- Outer skin of a prosthetic hand's palm, over a steel frame that carries the loads. 1,000 a year.
- Datum: wrist axis at the shell's wrist end; distances run toward the fingers.
- Wrist: slides over a 49.85 mm spigot, 10 mm long, under a 55 mm flange. Six screw heads, 5.5 mm across and 2 mm high, stand on the spigot at 6 mm, 60° apart with one at the middle of the back of the hand, and locate the shell.
- Thumb pin at 74.5 mm, 31 mm palmward: neck 5 mm, domed head 7.4 mm, underside 34.7 mm from the axis. The shell must not locate it.
- Slotted shaft end, 7 mm, at 37 mm, 6 mm palmward: a screwdriver must reach it.
- Snap-in hatch on the back, catches at 23.5 and 49 mm, ribs 26 mm apart, their middle 2 mm from the axis toward the thumb side.
- A separate cover closes the palm on the little-finger side.
- Fingers in front are 78 mm wide.
- Worn daily under a glove; knocks only.

The frame takes the loads, so the skin can be light and tough: HDPE, 2.5 mm thick, which also gives enough for a snap-in hatch. The shape curves both ways and carries several openings, which suits injection moulding. The palm widens from wrist to knuckles, so the core draws out at the front. Slides form the hatch opening, the side hole and the ear's outer face. The six screw-head holes at the wrist point six ways, so they are drilled and countersunk in a jig after moulding.

The 5.5 mm screw heads stand in six 5.7 mm holes and hold the shell as pegs. No screw clamps the plastic, so it cannot creep loose.

At the thumb a round ear reaches over the pin. Its 6 mm hole leaves 0.5 mm all round the 5 mm neck, so the ear bears only in a knock. The head sits in an 8.5 mm recess with a 1.85 mm floor. The screwdriver hole is 10.5 mm wide and 13 mm high, with a rounded mouth that will not cut the glove.

CAD program (FreeCAD, mm):

```python
"""Palm shell. X runs along the wrist axis toward the forearm, Y toward the little finger, Z toward the back of the hand.
The brief's datum, the shell's wrist end, lies at X = -2."""

import math
import FreeCAD as App
import Part
from FreeCAD import Vector


def polar(centre, radius, angle):
    return centre[0] + radius * math.cos(math.radians(angle)), centre[1] + radius * math.sin(math.radians(angle))


def circle_points(d):
    return [polar((0, 0), d / 2, 90 + 22.5 * k) for k in range(16)]


THUMB = (-76.5, -31)
SHAFT = (-39, -6)
WRIST_D, SHELL_END = 55, -2
WRIST_SCREWS, SCREW_X, SCREW_START = 6, -8, 30
HEAD_HOLE, SINK_D, SINK_TOP = 5.7, 7, 27.8  # the screw heads seat on the spigot, and stand in the shell as pegs
PALM = [
    (1, circle_points(WRIST_D - 0.1)),
    (-13, circle_points(WRIST_D + 0.6)),
    (-28, [(0, 28.2), (-11, 26), (-20.5, 20), (-27, 11), (-30, 0), (-29.5, -12), (-25, -23), (-14, -30), (-1, -31), (11, -28.5), (21, -21.5), (27, -11), (28.7, 0), (26.5, 10.6), (20.1, 19.9), (11, 26)]),
    (-42, [(0, 28.7), (-12, 26.5), (-22, 21), (-29, 11), (-32.5, -1), (-33.5, -15), (-30.5, -28), (-20, -36), (-4, -35), (10, -30), (22, -23), (29, -11), (31, 1), (28.5, 11), (21.8, 20.4), (11, 26.5)]),
    (-56, [(-1, 29.5), (-13, 27.5), (-25, 23), (-32, 12), (-34, -2), (-34.7, -17), (-32.5, -32), (-20, -40), (-3, -36), (9, -26), (21, -19), (31, -10), (34, 3), (31.4, 14), (24, 23.4), (11, 27.6)]),
    (-71, [(-1, 30), (-15, 28), (-29, 25), (-35.5, 13), (-35.7, -3), (-36.2, -19), (-34.3, -36), (-20, -47), (-1, -39), (6, -20), (18, -11), (32, -6), (37, 6), (35.3, 18.8), (26.5, 25.8), (12, 28.6)]),
    (-92, [(-1, 30.7), (-17, 29), (-33, 27.5), (-39, 14), (-37.8, -3), (-38, -21), (-36.3, -39), (-20, -51), (-1, -41), (3, -17), (16, -4), (33, -1), (40, 11), (39.5, 26), (29, 29), (13, 29.7)]),
]
RIDGES = [(-26, 0.9, 5), (-1, 1.2, 5), (17, 0.7, 5), (33, 1, 5)]  # toward each knuckle: y, height, half width
RIDGE_START = -45
WALL = 2.5
FRONT_X = -86
EAR_R, EAR_INSIDE, EAR_RECESS, EAR_FLOOR = 7.3, -32.5, 8.5, -34.2
EAR_HOLE = 6
SHELL_EDGE = [(FRONT_X, 40), (FRONT_X, 22), (-86.8, 14), (-88, 6), (-90, 0), (-88, -4), (-87, -10), (-81.3, -23)]
EAR_STEP = [(-73, -39), (-70, -43), (-69, -60)]
SIDE_HOLE_D, SIDE_HOLE_DROP = 10.5, 2.5
SIDE_HOLE_R, EAR_EDGE_R = 1, 0.8  # rounds: at the side hole's mouth, and at the ear's rim and recess
SIDE_PAD = (-28.8, -46, -14, 1)  # the pad behind the side hole: y, front x, lowest and highest z
COVER_BACK, COVER_TOP, COVER_KEEL = -30, (-3, 8), (-18, -23)  # seam: x; z and y at the back and the front
DRAFT = 1
OPENING_X, OPENING_Y, OPENING_R = (-51, -25.5), (-15, 11), 3


def even(rows, steps, count):
    """Rows at even steps, on curves that pass through the given ones and never overshoot them."""
    rates = [[(v - u) / h for u, v in zip(a, b)] for a, b, h in zip(rows, rows[1:], steps)]
    slopes = [rates[0], *([2 * p * q / (p + q) if p * q > 0 else 0 for p, q in zip(a, b)] for a, b in zip(rates, rates[1:])), rates[-1]]
    out = []
    for i in range(count):
        s, k = i * sum(steps) / (count - 1), 0
        while k < len(steps) - 1 and s > steps[k]:
            s, k = s - steps[k], k + 1
        t, h = s / steps[k], steps[k]
        out.append([(1 + 2 * t) * (1 - t) ** 2 * a + t * (1 - t) ** 2 * h * p + t * t * (3 - 2 * t) * b + t * t * (t - 1) * h * q
                    for a, b, p, q in zip(rows[k], rows[k + 1], slopes[k], slopes[k + 1])])
    return out


def ring(points):
    curve = Part.BSplineCurve()
    curve.interpolate(Points=points, PeriodicFlag=True, Parameters=[float(k) for k in range(len(points) + 1)])
    return curve


def palm_net(offset=0):
    """Rings of points on the palm's skin with its ridges, or at an offset from it."""
    rows = even([(x, *(v for p in points for v in p)) for x, points in PALM], [a[0] - b[0] for a, b in zip(PALM, PALM[1:])], 19)
    net = []
    for x, *yz in rows:
        twice_round = ring([Vector(x, y, z) for y, z in zip(yz[::2], yz[1::2])] * 2)
        points = [twice_round.value(k / 3 + 9) for k in range(48)]
        rise = max(0, (x - RIDGE_START) / (FRONT_X - RIDGE_START)) ** 1.5
        net.append([p + Vector(0, 0, rise * (p.z > 18) * sum(h * math.exp(-((p.y - y) / w) ** 2) for y, h, w in RIDGES)) for p in points])
    moved = []
    for i, row in enumerate(net):
        behind, ahead = (net[i - 1], row) if i else net[:2]
        outs = [Vector(1, 0, 0).cross(row[k - 1] - row[(k + 1) % len(row)]).normalize() for k in range(len(row))]
        moved.append([p + out * (offset * math.hypot(1, (b - a).dot(out) / (b.x - a.x))) for p, out, a, b in zip(row, outs, behind, ahead)])
    return moved


def palm(offset=0):
    return Part.makeLoft([Part.Wire([ring(row).toShape()]) for row in palm_net(offset)], True, False, False, 8)


def across(edges, y0, y1):
    """A side outline, drawn at y = 0, through the hand from y0 to y1."""
    face = Part.Face(Part.Wire(edges))
    return face.translated(Vector(0, y0, 0)).extrude(Vector(0, y1 - y0, 0))


def rod(at, d, y0, y1):
    return Part.makeCylinder(d / 2, y1 - y0, Vector(at[0], y0, at[1]), Vector(0, 1, 0))


def wrist_angles(start):
    return [start + 360 / WRIST_SCREWS * k for k in range(WRIST_SCREWS)]


def front_room():
    """All that lies in front of the shell's edge, which runs down to the thumb's ear and round it."""
    top, bottom = polar(THUMB, EAR_R, 125), polar(THUMB, EAR_R, 262)
    outline = [bottom, *EAR_STEP, (-120, EAR_STEP[-1][1]), (-120, SHELL_EDGE[0][1]), *SHELL_EDGE, top]
    points = [Vector(x, 0, z) for x, z in outline]
    edges = [Part.LineSegment(a, b).toShape() for a, b in zip(points, points[1:])]
    x, z = polar(THUMB, EAR_R, 180)
    edges.append(Part.Arc(points[-1], Vector(x, 0, z), points[0]).toShape())
    return across(edges, -70, 70)


def cover_room():
    """The quarter of the palm that the cover closes, between its three seams."""
    def section(x):
        share = (x - COVER_BACK) / (FRONT_X - COVER_BACK)
        y, z = (a + (b - a) * share for a, b in (COVER_KEEL, COVER_TOP))
        return Part.makePolygon([Vector(x, y, z), Vector(x, 70, z), Vector(x, 70, -60), Vector(x, y, -60), Vector(x, y, z)])
    return Part.makeLoft([section(COVER_BACK), section(-110)], True, True)


def pad(x, outline, length, draft):
    """A block on a convex (y, z) outline at x, which grows toward the wrist by its draft."""
    grow = length * math.tan(math.radians(draft))
    corners = [Vector(x, y, z) for y, z in outline]
    ends = []
    for before, corner, after in zip(corners[-1:] + corners, corners, corners[1:] + corners[:1]):
        a, b = (corner - before).normalize(), (after - corner).normalize()
        ends.append(corner + Vector(length, 0, 0) + (a - b) * (grow / a.cross(b).Length))
    return Part.makeLoft([Part.makePolygon(corners + corners[:1]), Part.makePolygon(ends + ends[:1])], True, True)


def shell_room():
    """The shell's inside, with the pads behind the thumb's ear and the side hole; both run out toward the wrist."""
    y, front, low, high = SIDE_PAD
    ear_pad = pad(THUMB[0] - EAR_R - 10,
                  [(EAR_INSIDE, THUMB[1] + 7), (-45, THUMB[1] + 19), (-45, -55), (EAR_INSIDE, -55)], 75, DRAFT / 2)
    side_pad = pad(front, [(y, high), (-40, high + 11), (-40, low - 11), (y, low)], 30, DRAFT)
    return palm(-WALL).cut(ear_pad).cut(side_pad)


def hatch_opening():
    opening = Part.makeBox(OPENING_X[1] - OPENING_X[0], OPENING_Y[1] - OPENING_Y[0], 40, Vector(OPENING_X[0], OPENING_Y[0], 15))
    return opening.makeFillet(OPENING_R, [edge for edge in opening.Edges if edge.BoundBox.ZLength > 1])


def side_hole():
    radius = SIDE_HOLE_D / 2
    x, high = SHAFT
    low = high - SIDE_HOLE_DROP
    a, b = Vector(x + radius, 0, high), Vector(x - radius, 0, high)
    c, d = Vector(x - radius, 0, low), Vector(x + radius, 0, low)
    return across([
        Part.Arc(a, Vector(x, 0, high + radius), b).toShape(),
        Part.LineSegment(b, c).toShape(),
        Part.Arc(c, Vector(x, 0, low - radius), d).toShape(),
        Part.LineSegment(d, a).toShape(),
    ], -70, -20)


def ear_hole():
    return rod(THUMB, EAR_RECESS, -70, EAR_FLOOR).fuse(rod(THUMB, EAR_HOLE, -60, -25))


def middle(edge):
    return edge.valueAt(edge.getParameterByLength(edge.Length / 2))


def shell_outside():
    """The shell as if it were solid, with the side hole and the ear, and their rounded edges."""
    outside = palm().cut([side_hole(), ear_hole(), front_room()])
    for at, reach, radius in ((SHAFT, SIDE_HOLE_D, SIDE_HOLE_R), (THUMB, EAR_R + 0.1, EAR_EDGE_R)):
        skin = max(outside.Faces, key=lambda face: face.Area)
        near = [(edge, middle(edge)) for edge in skin.Edges]
        outside = outside.makeFillet(radius, [edge for edge, p in near if -50 <= p.y <= -25 and math.dist((p.x, p.z), at) < reach])
    return outside


def screw_hole(angle):
    """A countersunk hole in the wrist; the angle counts from the thumb side toward the back of the hand."""
    out = Vector(0, -math.cos(math.radians(angle)), math.sin(math.radians(angle)))
    top = Vector(SCREW_X, 0, 0) + out * SINK_TOP
    hole = Part.makeCylinder(HEAD_HOLE / 2, 4, top, out * -1)
    sink = Part.makeCone(SINK_D / 2, 0, SINK_D / 2, top, out * -1)
    return hole.multiFuse([sink, Part.makeCylinder(SINK_D / 2, 4, top, out)])


shell = shell_outside()
shell = shell.cut(Part.makeBox(20, 200, 200, Vector(SHELL_END, -100, -100)))
shell = shell.cut(shell_room())
shell = shell.cut([cover_room(), hatch_opening()])
shell = shell.cut([screw_hole(a) for a in wrist_angles(SCREW_START)])

result = shell
Part.show(result)
```
